Each rear wheel of a rolling toy turns on a loose pin in the floor plate. A part is needed above it that keeps the pin down and hair, wires and fingers off the wheel.

Datum: the plate's top face, at the wheel's centre; x along the pin.
- Wheel: 26 mm across, 6 wide, axis 1 mm below the datum.
- Pin: 2 mm across, 16 long, in an open-topped slot; its top is level with the plate.
- Opening for the wheel: 7.2 by 27.6.
- The plate is 2 thick, with 2.9 holes at x ±11.8 for 2.6 × 8 screws from below.
- Round each hole a half ring, radius 3.6 inside and 1.5 high, locates the part.
- Load: the pin pushes up with 23 N when the toy's head is pressed.
- Dry indoor use, some dust.
- 200,000 a year, from an open-and-shut mould.

The pin's top is flush with the plate, so a flat foot across the slot is enough to shut it in. The foot is 2.2 mm thick and 7 wide, with round ends that drop into the half rings with 0.1 mm of play.

The hood follows the wheel. Its inside radius is 14 mm, which leaves 1 mm over the tread, and it is 6.9 mm wide at the narrowest for a 6 mm wheel. The walls are about 1.6 mm and drafted, so the core pulls straight out of the foot.

Two 5.5 mm bosses rise 8.5 mm at x ±11.8. The screws pass 2 mm of plate and bite 6 mm into pilots 7 mm deep. Each carries about half of the 23 N. Radii of 0.5 mm join the bosses to the foot, and the foot to the hood.

Injection-moulded ABS is tough enough here and takes thread-forming screws.

The part in FreeCAD (millimetres):

```python
"""Wheel arch."""

import math
import FreeCAD as App
import Part
from FreeCAD import Vector

FLOOR_T = 2.0
THIN = 1.6
DRAFT = 1.0  # degrees on walls, half of it on ribs and bosses
CORNER_R, ROOT_R = 0.8, 0.5  # inside corners between walls; at the roots of ribs and bosses
BOSS_D = 5.5
PILOT_D = 2.08
SKIRT_Z = 12
FLOOR_TOP = SKIRT_Z + FLOOR_T
WHEEL_D = 26
WHEEL_W = 6
AXLE_Z = WHEEL_D / 2
ARCH_SCREW = 11.8
ARCH_FOOT_W = 7
ARCH_FOOT_T = 2.2
LEAN = math.tan(math.radians(DRAFT))
UP = Vector(0, 0, 1)
DOWN = Vector(0, 0, -1)


def post(at, way, d, length, lean=LEAN / 2):
    """A round post of diameter d at its tip, growing with its draft along way."""
    return Part.makeCone(d / 2, d / 2 + length * lean, length, at, way)


def pilot(at, way, length, d=PILOT_D):
    """The drafted hole in which a screw forms its thread."""
    return post(at + way * length, way * -1, d - length * LEAN, length)


def block(xs, ys, tip, root, lean=LEAN / 2):
    """A rib or pocket, xs by ys at its tip, growing with its draft toward its root."""
    def frame(g, z):
        x0, x1 = min(xs) - g, max(xs) + g
        y0, y1 = min(ys) - g, max(ys) + g
        return Part.makePolygon([Vector(x0, y0, z), Vector(x1, y0, z), Vector(x1, y1, z), Vector(x0, y1, z), Vector(x0, y0, z)])

    return Part.makeLoft([frame(0, tip), frame(lean * abs(root - tip), root)], True, True)


def span(middle, size):
    return middle - size / 2, middle + size / 2


def arch_body(wall):
    """The hood over a rear wheel, or the room in it; z = 0 is the floor plate's top."""
    r, half, axle = WHEEL_D / 2 + 1 + THIN - wall, WHEEL_W / 2 + 1 + THIN - wall, AXLE_Z - FLOOR_TOP
    points = [(0, -half + 0.2), (r - 0.1, -half + 0.2), (r, 0), (r - 0.1, half - 0.2), (0, half - 0.2), (0, -half + 0.2)]
    profile = Part.Face(Part.makePolygon([Vector(h, 0, axle - radius) for radius, h in points]))
    wheel = profile.revolve(Vector(0, 0, axle), Vector(1, 0, 0), 360)
    return wheel.common(block(span(0, 2 * half - 1.1), (-20, 20), r, -wall / 2, LEAN)).removeSplitter().Solids[0]


hood = arch_body(0)
# the two curved edges along the rim
rim = [e for e in hood.Edges if e.CenterOfMass.z > 1 and abs(e.CenterOfMass.x) > WHEEL_W / 2]
hood = hood.makeFillet(CORNER_R + THIN, rim)

# foot with round ends
w = ARCH_FOOT_W / 2
foot = Part.Face(Part.Wire([
    Part.LineSegment(Vector(-ARCH_SCREW, -w, 0), Vector(ARCH_SCREW, -w, 0)).toShape(),
    Part.Arc(Vector(ARCH_SCREW, -w, 0), Vector(ARCH_SCREW + w, 0, 0), Vector(ARCH_SCREW, w, 0)).toShape(),
    Part.LineSegment(Vector(ARCH_SCREW, w, 0), Vector(-ARCH_SCREW, w, 0)).toShape(),
    Part.Arc(Vector(-ARCH_SCREW, w, 0), Vector(-ARCH_SCREW - w, 0, 0), Vector(-ARCH_SCREW, -w, 0)).toShape(),
])).extrude(UP * ARCH_FOOT_T)
hood = hood.fuse(foot).removeSplitter()
bosses = [post(Vector(x, 0, 8.5), DOWN, BOSS_D, 7.5) for x in (ARCH_SCREW, -ARCH_SCREW)]
hood = hood.fuse(bosses).removeSplitter().Solids[0]

# where the foot meets the hood, and the bosses meet the foot
roots = []
for e in hood.Edges:
    c = e.CenterOfMass
    if 0.1 < c.z < ARCH_FOOT_T + 0.1:
        at_hood = abs(c.x) < WHEEL_W
        at_boss = abs(c.y) < 0.1 and abs(abs(c.x) - ARCH_SCREW) < 0.1
        if at_hood or at_boss:
            roots.append(e)
hood = hood.makeFillet(ROOT_R, roots)

hood = hood.cut(arch_body(THIN)).removeSplitter().Solids[0]
# the two curved edges inside the hood
corners = [e for e in hood.Edges if e.CenterOfMass.z > 1 and WHEEL_W / 2 < abs(e.CenterOfMass.x) < WHEEL_W / 2 + 1]
hood = hood.makeFillet(CORNER_R, corners)
hood = hood.cut([pilot(Vector(x, 0, 0), UP, 7) for x in (ARCH_SCREW, -ARCH_SCREW)])

result = hood.Solids[0]
Part.show(result)
```
